We need 300,000 of these a year: the lower lid of a hobby servo, which also takes the screw heads and traps the lead's soft boot. Sizes are in mm, x from the output axis along the centre plane, z up from the lid's own flat base.

The case above meets it at z 6.6, with an outline of 40.4×19.8 (x −9.9 to 30.5), walls 1.1 thick and round posts of radius 2 about the screws. Four 2 mm screws enter from below at x −7.7 and 28.3, y ±7.7; their heads, Ø3.5×1.6, may not stand below the base. The motor's Ø17 end cap is at x 19.75, z 2.8, with a Ø5 boss down to z 1.6 and solder tags at y ±5.6 down to z 1.4. If its adhesive fails, it may drop 0.3 at most. The boot's neck, 5.9×3.3 when free, crosses the front wall at y 0, z 5.1, and needs 0.3 of squeeze. Dry use.

A shallow tray does the job, injection moulded in PA6-GF30 so that the posts stay stiff under the screw heads. The corners are cut away to z 1.6, which sets the 1.6 mm heads level with the base. Posts carry their load straight up to the case.

The floor is 1.1 mm thick, which leaves 0.3 mm below the solder tags. A low ring stands on it round the motor's rear boss. Its top is at z 2.6, so the motor can drop only 0.2 mm.

The boot's notch is 5.6 × 3 mm and opens at the seam. The boot enters it from above, and is squeezed by 0.3 mm each way once the case is closed.

Four tongues, 0.7 mm high with outer faces at 7°, enter the case between its posts and keep the walls flush. The base has a bevel round it. The pin gate sits in a shallow dimple at its centre.

The part in build123d (millimetres):

```python
"""Bottom cover."""

from math import isclose, radians, tan
from build123d import *

LENGTH, WIDTH, CORNER_R = 40.4, 19.8, 0.8
FRONT = -WIDTH / 2
CENTRE = FRONT + LENGTH / 2
DRAFT = 0.5
BEVEL_H, BEVEL_W = 2, 1.4
LOWER_SEAM = 6.6
DIMPLE_D, DIMPLE_DEPTH, GATE_PIP_D = 2.4, 0.2, 1.2
SCREW_INSET, SCREW_SEAT, SCREW_CLEAR_D, SCREW_RELIEF_R = 2.2, 1.6, 2.2, 2
SCREW_GRID = (LENGTH - 2 * SCREW_INSET, WIDTH - 2 * SCREW_INSET)
SCREWS = [(CENTRE + i * SCREW_GRID[0] / 2, j * SCREW_GRID[1] / 2) for i in (-1, 1) for j in (-1, 1)]
WALL = 1.1
TOP_WALL = 0.9
ROOF = 1
RIB = 1
POST_R = 2
TONGUE_T = 1
TONGUE_H = 0.7
TONGUE_DRAFT = 7
REAR_TONGUE_L = 1.2
LEAD_IN, INSIDE_R, FLOOR_R = 0.3, 0.3, 0.25
ROOM_R = 0.7
TONGUE_FIRST, TONGUE_LAST = SCREWS[0][0] + POST_R + ROOM_R, SCREWS[-1][0] - POST_R - ROOM_R
DECK_UNDER = 20.8
PLAY, END_PLAY, FLOAT = 0.1, 0.1, 0.2  # the gap between the tongues and the case's walls, the step inside the tongues, and the gap behind the motor
STAGES = [(0.25, 20, 10, 60, 0.4, 0.2), (0.3, 25, 11, 52, 0.25, 0.2), (0.45, 25, 10, 32, 0.2, 0.1), (0.55, 25, 10, 30, 0.2, 0.1)]
CENTRES = [module * (pinion + wheel) / 2 for module, _, pinion, wheel, _, _ in STAGES]
MIDDLE_X = CENTRES[3]
MOTOR_X = MIDDLE_X + CENTRES[0]
MOTOR_L = 18
MOTOR_Z = DECK_UNDER
MOTOR_BOSS_D = 5
CRADLE_END_X = 15.2
BOOT_NOTCH = (5.6, 3)
BOOT_Z = LOWER_SEAM - BOOT_NOTCH[1] / 2
ON_BASE = (Align.CENTER, Align.CENTER, Align.MIN)


def level(z):
    return Plane.XY.offset(z)


def lean(height, angle=DRAFT):
    """How far a drafted wall leans over its height."""
    return height * tan(radians(angle))


def footprint(inset=0.0):
    """The case's outline."""
    with BuildSketch() as outline:
        with Locations((CENTRE, 0)):
            RectangleRounded(LENGTH - 2 * inset, WIDTH - 2 * inset, max(CORNER_R - inset, INSIDE_R))
    return outline.sketch


def corners(radius):
    """The four corners of the case, each rounded about its screw."""
    with BuildSketch() as outline:
        with Locations((CENTRE, 0)):
            with GridLocations(SCREW_GRID[0] + 2 * WIDTH, SCREW_GRID[1] + 2 * WIDTH, 2, 2):
                RectangleRounded(2 * (WIDTH + radius), 2 * (WIDTH + radius), radius)
    return outline.sketch


def room(wall, post_r, corner_r=INSIDE_R):
    """The room inside the walls and between the screw posts."""
    with BuildSketch() as outline:
        add(footprint(wall))
        add(corners(post_r), mode=Mode.SUBTRACT)
        fillet([v for v in outline.vertices() if isclose(abs(v.Y), WIDTH / 2 - wall) or isclose(abs(v.X - CENTRE), LENGTH / 2 - wall)], corner_r)
    return outline.sketch


def hollow(outline, depth, draft, floor_r=FLOOR_R):
    """The tool for a drafted hollow with a rounded floor; a negative depth runs down."""
    with BuildPart() as tool:
        extrude(outline, amount=depth, taper=draft)
        fillet(tool.edges().group_by(Axis.Z)[-1 if depth > 0 else 0], floor_r)
    return tool.part


def ring(inner_r, outer_r):
    with BuildSketch() as outline:
        Circle(outer_r)
        Circle(inner_r, mode=Mode.SUBTRACT)
    return outline.sketch


ledge_z, ledge = SCREW_SEAT + ROOF, WALL + PLAY + TONGUE_T
with BuildPart() as cover:
    # Tray with a bevel round its base
    for z, inset in ((0, BEVEL_W), (BEVEL_H, lean(LOWER_SEAM - BEVEL_H)), (LOWER_SEAM, 0)):
        with BuildSketch(level(z)):
            with Locations((CENTRE, 0)):
                RectangleRounded(LENGTH - 2 * inset, WIDTH - 2 * inset, CORNER_R)
    loft(ruled=True)
    # Corners relieved for the screw heads, and the dimple round the gate
    extrude(corners(SCREW_RELIEF_R), amount=SCREW_SEAT, mode=Mode.SUBTRACT)
    extrude(Pos(CENTRE, 0) * ring(GATE_PIP_D / 2, DIMPLE_D / 2), amount=DIMPLE_DEPTH, mode=Mode.SUBTRACT)
    # Hollow, stepped over the bevel and the reliefs
    add(hollow(level(ledge_z) * room(ledge + END_PLAY, SCREW_RELIEF_R + TOP_WALL), WALL - ledge_z, DRAFT), mode=Mode.SUBTRACT)
    extrude(level(LOWER_SEAM) * room(WALL, POST_R), amount=ledge_z - LOWER_SEAM, taper=DRAFT, mode=Mode.SUBTRACT)
    # Tongues that enter the middle case between its posts, clear of the motor
    for start, end in ((TONGUE_FIRST, CRADLE_END_X - RIB), (TONGUE_LAST - REAR_TONGUE_L, TONGUE_LAST)):
        for side in (-1, 1):
            with BuildSketch(Plane.YZ.offset(start)):
                section = [(ledge + PLAY / 2, ledge_z), (TOP_WALL, ledge_z), (TOP_WALL, LOWER_SEAM), (WALL + PLAY, LOWER_SEAM),
                           (WALL + PLAY + lean(TONGUE_H, TONGUE_DRAFT), LOWER_SEAM + TONGUE_H), (ledge, LOWER_SEAM + TONGUE_H)]
                Polygon(*[(side * (WIDTH / 2 - inset), z) for inset, z in section[::side]], align=None)
            extrude(amount=end - start, dir=(1, 0, 0))
    # Ring that stands just behind the motor's end cap
    inner, top = MOTOR_BOSS_D / 2 + LEAD_IN, MOTOR_Z - MOTOR_L - FLOAT
    with BuildSketch(Plane.XZ):
        with Locations((MOTOR_X + inner + RIB / 2, WALL)):
            Trapezoid(RIB, top - WALL, 90 - 2 * DRAFT, align=(Align.CENTER, Align.MIN))
    revolve(axis=Axis((MOTOR_X, 0, 0), (0, 0, 1)))
    # Notch for the boot, and the screw holes
    with Locations((FRONT, 0, BOOT_Z)):
        Box(3 * WALL, *BOOT_NOTCH, mode=Mode.SUBTRACT)
    with Locations(*SCREWS):
        Cone(SCREW_CLEAR_D / 2, SCREW_CLEAR_D / 2 + lean(LOWER_SEAM), LOWER_SEAM, align=ON_BASE, mode=Mode.SUBTRACT)

result = cover.part
```
